Two brackets hang a 4.25 kg unit from the posts of a 19 in rack, so 8,000 are needed a year. Each joins the flat side of a case, 431.8 mm wide, by four M4 threads that lie 15 and 38 mm behind the bracket's front face and 10.5 mm above and below mid height. At the post it takes two M6 screws, 31.75 mm apart and 16.65 mm out from the case's side, and its outer edge must end 25.4 mm out, to the rack standard. The unit's height pitch is 44.45 mm. The weight acts 120 mm behind the posts and puts 2.5 N·m on each bracket. Installers fit them on site, on either side of the case.

The moment pulls on one rack screw and pushes on the other: 2.5 N·m ÷ 31.75 mm is about 79 N each, 15.65 mm from the middle of the leg. On half of the 43.7 mm height, 2 mm steel sees about 85 MPa. DC01 holds at least 140 MPa, so 2 mm it is; 1.2 mm would see about 235 MPa.

At 8,000 a year a die pays, so the blank is pierced and stamped, then folded once with a 2 mm inside radius, tumbled and powder coated.

The leg is 46 mm long, which leaves 5.7 mm of steel behind the rear pair of 4.5 mm holes. The rack slots are 6.8 mm high for M6 and 10 mm long sideways, to take up differences between posts. The shape is symmetrical about mid height, so one piece fits left and right. The free corners are rounded to 2 mm for the hands.

The part in FreeCAD (millimetres):

```python
"""Rack ear. The leg that screws to the case lies on z = 0; the rack flange stands up at x = 0."""

import math
import FreeCAD as App
import Part
from FreeCAD import Vector

W = 431.8
H = 43.7
MID = H / 2
EAR_Y, EAR_V = (15, 38), 10.5  # the case's M4 threads, from the bracket's front face and from mid height
RACK_W, RACK_HOLES, RACK_PITCH = 482.6, 465.1, 31.75
EAR_T, EAR_LEG, EAR_R = 2, 46, 2
EAR_OUT = (RACK_W - W) / 2
EAR_SLOT, EAR_SLOT_AT, EAR_HOLE = (10, 6.8), (RACK_HOLES - W) / 2, 4.5


def slot(y, z):
    """A slot through the flange, long in z, centred on y, z."""
    length, width = EAR_SLOT
    r = width / 2
    h = length / 2 - r
    a, b = Vector(0, y + r, z + h), Vector(0, y - r, z + h)
    c, d = Vector(0, y - r, z - h), Vector(0, y + r, z - h)
    wire = Part.Wire([
        Part.Arc(a, Vector(0, y, z + h + r), b).toShape(),
        Part.LineSegment(b, c).toShape(),
        Part.Arc(c, Vector(0, y, z - h - r), d).toShape(),
        Part.LineSegment(d, a).toShape(),
    ])
    return Part.Face(wire).extrude(Vector(EAR_T, 0, 0))


# L profile, with both arcs of the bend about the same centre
bend = EAR_R + EAR_T
k = math.sqrt(0.5)
p = [Vector(x, -MID, z) for x, z in (
    (bend, 0), (EAR_LEG, 0), (EAR_LEG, EAR_T), (bend, EAR_T),
    (EAR_T, bend), (EAR_T, EAR_OUT), (0, EAR_OUT), (0, bend),
)]
inner = Vector(bend - EAR_R * k, -MID, bend - EAR_R * k)
outer = Vector(bend - bend * k, -MID, bend - bend * k)
profile = Part.Wire([
    Part.LineSegment(p[0], p[1]).toShape(),
    Part.LineSegment(p[1], p[2]).toShape(),
    Part.LineSegment(p[2], p[3]).toShape(),
    Part.Arc(p[3], inner, p[4]).toShape(),
    Part.LineSegment(p[4], p[5]).toShape(),
    Part.LineSegment(p[5], p[6]).toShape(),
    Part.LineSegment(p[6], p[7]).toShape(),
    Part.Arc(p[7], outer, p[0]).toShape(),
])
ear = Part.Face(profile).extrude(Vector(0, H, 0))

# the corners at the free ends are the only edges as long as the sheet is thick
ear = ear.makeFillet(EAR_R, [e for e in ear.Edges if abs(e.Length - EAR_T) < 1e-6])

holes = [Part.makeCylinder(EAR_HOLE / 2, EAR_T, Vector(x, s * EAR_V, 0)) for x in EAR_Y for s in (-1, 1)]
slots = [slot(s * RACK_PITCH / 2, EAR_SLOT_AT) for s in (-1, 1)]

result = ear.cut(holes + slots)
Part.show(result)
```
